A 34 mm hose with air and signals slides lengthwise out of a box on the robot's elbow whenever the wrist turns. It needs a rigid guide that leads it away from the forearm.

The guide starts on top of a flat 5052 aluminium plate, no more than 30 mm in from the edge, and is fixed there for good. From the edge it must turn the hose down by 45°, in a plane that leans 46° from straight down toward the robot's left. The hose should not bend tighter than 150 mm. Beyond the bend, three bought rubber rings, bore 50 and 26 mm wide, protect the outside; allow about 100 mm for them. Bought plastic bushes for 2 inch tube, 16 mm deep, line both mouths. Yearly need: 400.

Rings and bushes are made for 2 inch tube, so I take 50.8 mm with a 1.5 mm wall. The 47.8 mm bore leaves the hose loose enough to slide.

One bend does the work: 45° at a centre-line radius of 170 mm, five times the hose's diameter. It is bent on a mandrel, since so thin a wall would flatten and pinch the hose. The lean needs no second bend; the tube is simply rolled by 46° when it is placed.

The straight tail is 29 mm long. It lies on the plate for welding and takes its bush. The outlet is straight for 105 mm, enough for the three rings. Aluminium 5052 bends well and welds to a plate of the same alloy.

The part in OpenSCAD (millimetres):

```openscad
// Guide sleeve, drawn before it is rolled by 46 degrees. The origin is on the tube's axis at the plate's edge, 25.4 mm above the plate; x points outward, and the tube bends toward -z.

$fn = 96;

SLEEVE_D = 50.8;
SLEEVE_WALL = 1.5;
SLEEVE_L = 29;
SLEEVE_R = 170;
SLEEVE_ANGLE = 45;
SLEEVE_END = 105;

SLEEVE_BORE = SLEEVE_D - 2 * SLEEVE_WALL;

eps = 0.01;

// Puts z along the sleeve's axis, at this angle of the bend.
module along_sleeve(degrees) {
    translate([0, 0, -SLEEVE_R])
        rotate([0, degrees, 0])
            translate([0, 0, SLEEVE_R])
                rotate([0, 90, 0])
                    children();
}

// A solid rod along the whole sleeve, longer by extra at both ends.
module rod(d, extra = 0) {
    translate([0, 0, -SLEEVE_R])
        rotate([-90, -90, 0])
            rotate_extrude(angle = SLEEVE_ANGLE, $fn = 360)
                translate([SLEEVE_R, 0])
                    circle(d = d, $fn = 96);

    along_sleeve(0)
        translate([0, 0, -SLEEVE_L - extra])
            cylinder(d = d, h = SLEEVE_L + extra + eps);

    along_sleeve(SLEEVE_ANGLE)
        translate([0, 0, -eps])
            cylinder(d = d, h = SLEEVE_END + extra + eps);
}

difference() {
    rod(SLEEVE_D);
    rod(SLEEVE_BORE, extra = 1);
}
```
